- Job: a single-use 0.2 ml vessel for thermal cycling, with a domed cap that stays attached and is closed and opened by thumb. The sample must be visible.
- Datum: the tip, on the axis. Rim top at 21 mm, rim 7 mm across. Outer cone 17° included, 6.0 mm across at 11 mm before rounding.
- Block wells: 17°, from 5.6 mm wide × 10 deep to 6.4 × 13; the tip stays clear.
- Heated lid: meets the closed cap at 23 to 24.5 mm.
- Racks: 6.3 to 6.6 mm holes at pitch 9 mm, all filled with closed tubes.
- Loads: 1.4 bar inside at 99 °C; opening force 20 N at most, cold.
- Heat must cross the wall touching the well within 1 s.
- Environment: −20 to 121 °C, ethanol, bleach. The thumb must not reach the cap's wet side.
- Mass 0.22 g at most.
- 50 million a year.

Fifty million a year with an attached cap points to one injection moulding, made open and drawn along the axis. Medical polypropylene takes 121 °C and folds in a thin web.

- **Cone:** a 0.27 mm wall passes heat in 0.6 to 0.7 s. The tip clears the wells by 0.34 mm or more.
- **Seal:** 1.4 bar pushes the plug with 3.2 N. A 5.49 mm band snaps past a 5.32 mm bead into a 5.4 mm bore, so the cap does not rely on friction alone. 
- **Hinge:** a 0.25 mm web half way along the strap, 6.6 mm from each axis, lands the plug on the bore. With the tab's 5.4 mm, closed tubes take 12.0 mm of the 12.7 mm rack diagonal.
- **Cap:** the hollow dome's crown comes to 23.8 mm, under the lid. A 2.3 mm shield hangs 0.3 mm outside the rim and screens the plug's side from the thumb, but lands first on flat racks with holes over 6.4 mm.
- **Gate:** on the rim, opposite the strap, away from cone and seal.

The part in FreeCAD (millimetres):

```python
"""Tube."""

import FreeCAD as App
import Part
from FreeCAD import Vector
from math import cos, radians, sqrt, tan

LENGTH = 21
RIM_D, RIM_T, COLLAR_H = 7, 0.6, 0.5
BARREL_D, SHOULDER_D = 6.5, 6
CONE_L, CONE_ANGLE = 11, 17
SHOULDER_BLEND, TIP_BLEND, THROAT_BLEND = 25, 1, 1
MOUTH_D, THROAT_D, LEAD_IN = 6, 5.5, 0.7
BORE_D, BEAD_D = 5.4, 5.32  # the cap's band snaps past the bead; band and bead each seal all round
CONE_WALL, FLOOR = 0.27, 0.4
BORE_DRAFT, PLUG_DRAFT, DRAFT = 0.5, 1, 2
EDGE_R, CORNER_R = 0.1, 0.2
NUB_R, NUB_L, NUB_ANGLE = 0.3, 0.1, 30  # what is left of the gate, on the rim opposite the hinge
CAP_OFFSET = 13.2
PLATE_T = 0.8
TAB_REACH, TAB_R = 5.4, 2.6
DOME_R = 2.8
PLUG_D, PLUG_BORE, PLUG_H, PLUG_NOSE = 5.4, 4.5, 2.6, 0.2
BAND_AT, BAND_R, WAIST_R = 2.3, 0.2, 0.4
SQUEEZE = 0.09  # of the seated band, on the diameter, plus or minus 0.03
SHIELD_R, SHIELD_T, SHIELD_W, SHIELD_H = 3.8, 0.8, 3.6, 2.3
STRAP_W, STRAP_T = 2.2, 0.45
STRAP_DROP = 0.1  # below the rim's top: room inside the fold
SWELL_W, SWELL_L, FLARE_L = 3, 1.8, 1.1
SCOOP_L = 1.6
WEB_T = 0.25
HINGE_X = -CAP_OFFSET / 2
STRAP_Z = LENGTH - STRAP_DROP
SEAT_Z = LENGTH - BAND_AT
CAP_FACE = Vector(-CAP_OFFSET, 0, LENGTH)
NUB_END = Vector(RIM_D / 2 + NUB_L, 0, STRAP_Z)
ORIGIN, X, Z = Vector(0, 0, 0), Vector(1, 0, 0), Vector(0, 0, 1)


def slope(angle):
    return tan(radians(angle))


def bore_r(z):
    """Radius of the sealing bore at height z."""
    return BORE_D / 2 - (SEAT_Z - z) * slope(BORE_DRAFT)


def outline(*parts):
    """Closed wire through points and arcs (start, middle, end), with lines across the gaps."""
    runs = [part if isinstance(part, tuple) else (part,) for part in parts]
    edges = []
    for before, run in zip(runs[-1:] + runs[:-1], runs):
        if not before[-1].isEqual(run[0], 1e-7):
            edges.append(Part.makeLine(before[-1], run[0]))
        if len(run) == 3:
            edges.append(Part.Arc(*run).toShape())
    return Part.Wire(edges)


def tangent_arc(start, end, tangent):
    """Start, middle and end of the arc that leaves start along a unit tangent."""
    chord = end - start
    lean = tangent + chord / chord.Length
    return start, start + lean * (chord.Length / lean.dot(lean)), end


def ogee_length(step, crest_r, foot_r):
    """Length of an S of two arcs that steps aside by step."""
    return sqrt(step * (2 * (crest_r + foot_r) - step))


def ogee(crest, foot, crest_r, foot_r):
    """The two arcs of that S, from a crest down to its foot."""
    joint = crest + (foot - crest) * (crest_r / (crest_r + foot_r))
    return tangent_arc(crest, joint, -Z), tangent_arc(foot, joint, Z)[::-1]


def blend(before, corner, after, radius):
    """Arc that rounds the corner between two lines."""
    back, ahead = (before - corner).normalize(), (after - corner).normalize()
    setback = radius / tan(back.getAngle(ahead) / 2)
    return tangent_arc(corner + back * setback, corner + ahead * setback, -back)


def body_section():
    """Half section of rim, barrel, cone and bottom."""
    taper = slope(CONE_ANGLE / 2)
    tip_r = SHOULDER_D / 2 - CONE_L * taper
    inner_r = tip_r - CONE_WALL / cos(radians(CONE_ANGLE / 2))
    knee_z = (bore_r(0) - inner_r) / (taper - slope(BORE_DRAFT))
    tip, shoulder = Vector(tip_r, 0, 0), Vector(SHOULDER_D / 2, 0, CONE_L)
    neck = Vector(BARREL_D / 2, 0, LENGTH - RIM_T - COLLAR_H)
    rim_under = Vector(RIM_D / 2 - RIM_T * slope(DRAFT), 0, LENGTH - RIM_T)
    rim_top = Vector(RIM_D / 2, 0, LENGTH)
    mouth, throat = Vector(MOUTH_D / 2, 0, LENGTH), Vector(THROAT_D / 2, 0, LENGTH - LEAD_IN)
    bead = Vector(BEAD_D / 2, 0, SEAT_Z + ogee_length((BORE_D - BEAD_D) / 2, EDGE_R, BAND_R))
    seat = Vector(BORE_D / 2, 0, SEAT_Z)
    knee, floor = Vector(bore_r(knee_z), 0, knee_z), Vector(inner_r + FLOOR * taper, 0, FLOOR)
    floor_centre = Vector(0, 0, FLOOR)

    # The throat's blend touches the lead-in's line and, from inside, the circle of the bead's ramp
    rise = throat - bead
    ramp_r = rise.dot(rise) / (2 * rise.x)
    ramp_centre = bead + X * ramp_r
    lead = (mouth - throat).normalize()
    offset = throat + Vector(lead.z, 0, -lead.x) * THROAT_BLEND - ramp_centre
    along = offset.dot(lead)
    setback = -along - sqrt(along**2 - offset.dot(offset) + (ramp_r - THROAT_BLEND) ** 2)
    ramp_end = ramp_centre + (offset + lead * setback).normalize() * ramp_r

    return Part.Face(outline(
        blend(seat, knee, floor, SHOULDER_BLEND),
        blend(knee, floor, floor_centre, TIP_BLEND - CONE_WALL),
        floor_centre,
        ORIGIN,
        blend(ORIGIN, tip, shoulder, TIP_BLEND),
        blend(tip, shoulder, neck, SHOULDER_BLEND),
        neck,
        rim_under,
        blend(rim_under, rim_top, mouth, EDGE_R),
        blend(rim_top, mouth, throat, EDGE_R),
        tangent_arc(throat + lead * setback, ramp_end, -lead),
        # The bead: a long ramp on the way in, and a short flank that bears on the back of the shut band
        tangent_arc(bead, ramp_end, Z)[::-1],
        *ogee(bead, seat, EDGE_R, BAND_R),
    ))


def plug_section():
    """Half section of the plug with its sealing band, standing on the plate's face."""
    outer, inner = PLUG_D / 2, PLUG_BORE / 2
    crest = Vector((BORE_D + SQUEEZE) / 2, 0, BAND_AT)
    undercut = crest.x - outer + BAND_AT * slope(BORE_DRAFT)
    waist = crest - Vector(undercut, 0, ogee_length(undercut, BAND_R, WAIST_R))
    nose = Vector(crest.x - PLUG_NOSE, 0, PLUG_H)
    lip = Vector(inner + PLUG_H * slope(PLUG_DRAFT), 0, PLUG_H)
    return Part.Face(outline(
        tangent_arc(crest, nose, Z)[::-1],
        *ogee(crest, waist, BAND_R, WAIST_R),
        tangent_arc(Vector(outer, 0, CORNER_R), Vector(outer + CORNER_R, 0, 0), -Z),
        Vector(inner, 0, 0),
        lip,
    ))


def plate_outline(drop):
    """The cap plate with its thumb tab, at a depth below its face."""
    inset = drop * slope(DRAFT)
    rim_r, tab_r = RIM_D / 2 - inset, TAB_R - inset
    tab_x = TAB_R - TAB_REACH
    lean = (RIM_D / 2 - TAB_R) / tab_x
    side = sqrt(1 - lean**2)
    return outline(
        (
            Vector(rim_r * lean, -rim_r * side, -drop),
            Vector(rim_r, 0, -drop),
            Vector(rim_r * lean, rim_r * side, -drop),
        ),
        (
            Vector(tab_x + tab_r * lean, tab_r * side, -drop),
            Vector(tab_x - tab_r, 0, -drop),
            Vector(tab_x + tab_r * lean, -tab_r * side, -drop),
        ),
    )


def strap_outline(drop):
    """The strap from rim to plate, swelling in width about the hinge, at a depth below its top."""
    inset = drop * slope(DRAFT)
    end = (CAP_OFFSET - MOUTH_D) / 2 - EDGE_R
    wide = Vector(SWELL_L / 2, SWELL_W / 2, -drop)
    narrow = Vector(SWELL_L / 2 + FLARE_L, STRAP_W / 2, -drop)
    step = wide - narrow
    flare_r = step.dot(step) / (4 * step.y)
    middle = (narrow + wide) * 0.5
    middle = middle + (middle - narrow - Vector(0, flare_r, 0)) * (inset / flare_r)
    wide, narrow = wide - Vector(0, inset, 0), narrow - Vector(0, inset, 0)
    quarter = [
        (Vector(end - inset, STRAP_W / 2 - inset, -drop),),
        tangent_arc(narrow, middle, -X),
        tangent_arc(wide, middle, X)[::-1],
    ]
    half = quarter + [tuple(Vector(-p.x, p.y, p.z) for p in run[::-1]) for run in quarter[::-1]]
    return outline(*half, *[tuple(Vector(-p.x, -p.y, p.z) for p in run) for run in half])


def strap():
    """The strap, scooped from below down to the hinge's web."""
    band = Part.makeLoft([strap_outline(STRAP_T), strap_outline(0)], True, True)
    scoop = Part.Face(outline((
        Vector(-SCOOP_L / 2, -SWELL_W, -STRAP_T),
        Vector(0, -SWELL_W, -WEB_T),
        Vector(SCOOP_L / 2, -SWELL_W, -STRAP_T),
    )))
    band = band.cut(scoop.extrude(Vector(0, 2 * SWELL_W, 0)))
    return band.translated(Vector(HINGE_X, 0, STRAP_Z))


def shield():
    """A short curved wall on the tab, which hangs outside the rim when the cap is shut."""
    inset = SHIELD_H * slope(DRAFT)
    outer_r, half_w = SHIELD_R + SHIELD_T, SHIELD_W / 2
    wall = Part.makeCone(outer_r, outer_r - inset, SHIELD_H)
    wall = wall.cut(Part.makeCone(SHIELD_R, SHIELD_R + inset, SHIELD_H))
    width = Part.Face(outline(
        Vector(0, -half_w, 0),
        Vector(0, half_w, 0),
        Vector(0, half_w - inset, SHIELD_H),
        Vector(0, inset - half_w, SHIELD_H),
    ))
    wall = wall.common(width.extrude(Vector(-TAB_REACH, 0, 0)))
    wall = wall.makeFillet(CORNER_R, [e for e in wall.Edges if e.CenterOfMass.z > 0.01])
    return wall.translated(CAP_FACE)


# Cap plate with its thumb tab
cap = Part.makeLoft([plate_outline(PLATE_T), plate_outline(0)], True, True)
cap = cap.makeFillet(CORNER_R, [e for e in cap.Edges if abs(e.CenterOfMass.z + PLATE_T) < 1e-4])
cap = cap.makeFillet(EDGE_R, [e for e in cap.Edges if abs(e.CenterOfMass.z) < 1e-4])
cap = cap.translated(CAP_FACE)

# Hollow dome
cap = cap.fuse(Part.makeSphere(DOME_R, CAP_FACE, Z, -90, 0, 360))
cap = cap.cut(Part.makeSphere(PLUG_BORE / 2, CAP_FACE)).removeSplitter()

# Plug
plug = plug_section().revolve(ORIGIN, Z, 360).translated(CAP_FACE)

# Body
body = body_section().revolve(ORIGIN, Z, 360)

# Gate nub: half a cone below the parting, which narrows to where the runner breaks off
root_l = 2 * NUB_L
nub = Part.Face(outline(
    NUB_END,
    NUB_END + Vector(-root_l, 0, 0),
    NUB_END + Vector(-root_l, -NUB_R - root_l * slope(NUB_ANGLE), 0),
    NUB_END + Vector(0, -NUB_R, 0),
)).revolve(NUB_END, X, 180)

result = cap.multiFuse([plug, shield(), strap(), body, nub]).removeSplitter()
Part.show(result)
```
